One end of a camera head's hollow body is closed by a cover that also carries a 25 mm tilt shaft and a circuit board, outdoors at IP55; 150 are needed a year. From the shaft's axis, the body's end face reaches 80 mm to each side, 144 down and 66.2 up to the rounded ridge of a sloping top, with M4 threads at 73 mm each side, 29 and 99 down, and at 59.5 up, and 4 mm dowels at 72.5 mm each side, 111 down. The cover holds a 25 x 47 x 12 bearing whose outer ring must slide on a 2 mm wave spring, a 25 x 37 x 6 shaft seal outside it, and a 108 x 70 mm board centred 85 mm down, with M3 screws 5 mm inside its edges and two chips that shed about 3 W through soft pads.

The bearing seat must keep its place to the dowels, and the cover also seals and cools, so I mill it from 6061 plate, 22 mm thick. At this volume that avoids a casting pattern, and a casting would still need its seat bored.

The seat is 47.01 mm, a sliding fit, and 13 mm deep, so the ring can follow its spring. Behind it lie a 37 mm bore for the seal and a 27 mm hole for the shaft.

A pocket makes room for the board. Pads in its corners stand 6 mm above the floor and carry the M3 threads, and the soft pads bridge that gap, so heat flows straight into the 5 mm outer wall. Two more pockets beside the bearing save weight.

The outside slopes in at 30° from a 2 mm edge, so rain runs off. The screw heads sit in deep counterbores on 7 mm of metal, which lets short screws do.

The part in CadQuery (millimetres):

```python
"""Board cover. The shaft's axis is z, which points out of the head; y is up."""

import math
import cadquery as cq


def tan(degrees):
    return math.tan(math.radians(degrees))


SIDES = (-1, 1)
CORNERS = ((1, 1), (-1, 1), (-1, -1), (1, -1))
PITCH = {2: 0.4, 3: 0.5, 4: 0.7, 5: 0.8, 6: 1, 8: 1.25, 16: 1}  # M16 is a fine thread
CLEAR = {2: 2.4, 3: 3.4, 4: 4.5, 5: 5.5, 6: 6.6, 8: 9}
SLIDE = 0.01  # play of a ring that is pushed on or in by hand, g6 or H6
BOARD_MARGIN = 5
ROOF = 650
TILT_Z = 874
NECK_H = 60
PAN_Z = ROOF + NECK_H  # height over the ground of the top of the neck that carries the head
COLLAR_Z = 8
COLLAR_T = 12
HEAD_BEARING = (25, 47, 12)
HEAD_HALF = 79
HEAD_DEPTH = 80
GASKET = 1
HEAD_LOW = PAN_Z + COLLAR_Z + COLLAR_T - TILT_Z  # the head's outline is measured from the tilt axis
HEAD_KNEE, HEAD_SHOULDER, HEAD_RIDGE, HEAD_RADII = -16, (63, 48), 73, (14, 30, 40, 90)
COVER_X, COVER_T, COVER_LAND, COVER_BEVEL, COVER_POCKET, COVER_SEAT = HEAD_HALF + GASKET, 22, 2, 30, 17, 7
COVER_SCREWS = [(s * 73, z) for s in SIDES for z in (-99, -29)] + [(0, 59.5)]
DOWELS = [(s * 72.5, -111) for s in SIDES]
HEAD_BOARD, HEAD_BOARD_Y, BOSS_H = (108, 70), -85, 6
TILT_BEARING_X = COVER_X + 1


def blind_holes(points, z, d, depth, pilot_d, pilot_depth):
    """Tools for blind holes that go up from height z, each with its drilled pilot hole."""
    r, pilot_r = d / 2, pilot_d / 2
    tool = (
        cq.Workplane("XZ")
        .polyline([(0, 0), (r, 0), (r, depth), (pilot_r, depth), (pilot_r, pilot_depth), (0, pilot_depth + pilot_r / tan(59))])
        .close()
        .revolve(360, (0, 0, 0), (0, 1, 0))
        .val()
    )
    return cq.Workplane(origin=(0, 0, z)).pushPoints(points).eachpoint(lambda loc: tool.moved(loc), True)


def polygon(points):
    """A sketch through points (x, y, corner radius)."""
    outline = [p[:2] for p in points]
    sketch = cq.Sketch().polygon(outline + outline[:1])
    for x, y, r in points:
        sketch = sketch.reset().vertices(cq.selectors.NearestToPointSelector((x, y, 0))).fillet(r)
    return sketch.reset()


def mirrored(half):
    """An outline from its right half."""
    return half + [(-p[0], *p[1:]) for p in half[::-1] if p[0]]


def other_side(points, t):
    """The path that lies t to the left of a path of straight runs."""
    points = [cq.Vector(*p) for p in points]
    lefts = [cq.Vector(a.y - b.y, b.x - a.x).normalized() for a, b in zip(points, points[1:])]
    shifts = [lefts[0]] + [(a + b) * (1 / (1 + a.dot(b))) for a, b in zip(lefts, lefts[1:])] + [lefts[-1]]
    return [((p + s * t).x, (p + s * t).y) for p, s in zip(points, shifts)]


def board_holes(size, at=(0, 0)):
    return [(at[0] + a * (size[0] / 2 - BOARD_MARGIN), at[1] + b * (size[1] / 2 - BOARD_MARGIN)) for a, b in CORNERS]


FREE_SEAT = HEAD_BEARING[1] + SLIDE


def head_outline(inset=0):
    """The head as seen along the tilt axis."""
    half = [(0, HEAD_LOW), (HEAD_DEPTH, HEAD_LOW), (HEAD_DEPTH, HEAD_KNEE), HEAD_SHOULDER, (0, HEAD_RIDGE), (-HEAD_SHOULDER[0], HEAD_SHOULDER[1])]
    corners = [(0 if abs(x) < 1e-6 else x, y, r - inset) for (x, y), r in zip(other_side(half, inset)[1:], HEAD_RADII)]
    return polygon(mirrored(corners))


SEAT_DEPTH = TILT_BEARING_X - COVER_X + HEAD_BEARING[2]
COVER_BORES = ((37, COVER_T - 2), (27, COVER_T))  # lip seal, shaft
COVER_ROOM = (124, 86)
BOSSES = board_holes(HEAD_BOARD, (0, HEAD_BOARD_Y))


def cover_pockets():
    """Room for the board, and lightening beside the bearing."""
    return (
        cq.Sketch()
        .push([(0, HEAD_BOARD_Y)])
        .rect(*COVER_ROOM)
        .reset()
        .push([(s * 44.5, -6) for s in SIDES])
        .rect(25, 56)
        .reset()
        .vertices()
        .fillet(10)
        .reset()
    )


def board_pockets():
    """The floor under the board, which leaves a pad at each corner."""
    (x, y), (w, h) = (size / 2 - BOARD_MARGIN - 4 for size in HEAD_BOARD), (size / 2 for size in COVER_ROOM)
    return polygon(mirrored([(x, -h, 8.5), (x, -y, 3), (w, -y, 8.5), (w, y, 8.5), (x, y, 3), (x, h, 8.5)]))


def side_cover(seat, depth=COVER_POCKET):
    """Its inner face is z = 0."""
    bevel_h = COVER_T - COVER_LAND
    bevel = (
        cq.Workplane(origin=(0, 0, COVER_LAND))
        .placeSketch(head_outline(), head_outline(bevel_h * tan(COVER_BEVEL)).moved(cq.Location((0, 0, bevel_h))))
        .loft(ruled=True)
    )
    (seal, seal_z), (shaft, top) = COVER_BORES
    profile = [(0, 0), (seat + 1.6, 0), (seat, 0.8), (seat, SEAT_DEPTH), (seal + 1, SEAT_DEPTH), (seal, SEAT_DEPTH + 0.5), (seal, seal_z), (shaft, seal_z), (shaft, top), (0, top)]
    bore = cq.Workplane("XZ").polyline([(d / 2, z) for d, z in profile]).close().revolve(360, (0, 0, 0), (0, 1, 0))
    return (
        cq.Workplane()
        .placeSketch(head_outline())
        .extrude(COVER_LAND)
        .union(bevel)
        .cut(cq.Workplane().placeSketch(cover_pockets()).extrude(depth))
        .cut(bore)
        .copyWorkplane(cq.Workplane(origin=(0, 0, COVER_T)))
        .pushPoints(COVER_SCREWS)
        .cboreHole(CLEAR[4], 8, COVER_T - COVER_SEAT)
        .cut(blind_holes(DOWELS, 0, 4.02, 4.5, 3.82, 5.5))
    )


def make_board_cover():
    floor = COVER_POCKET - BOSS_H
    under_board = cq.Workplane(origin=(0, HEAD_BOARD_Y, floor)).placeSketch(board_pockets()).extrude(BOSS_H)
    return (
        side_cover(FREE_SEAT, floor)
        .cut(under_board)
        .cut(blind_holes(BOSSES, floor, 3, 6, 3 - PITCH[3], 7.5))
    )


result = make_board_cover()
```
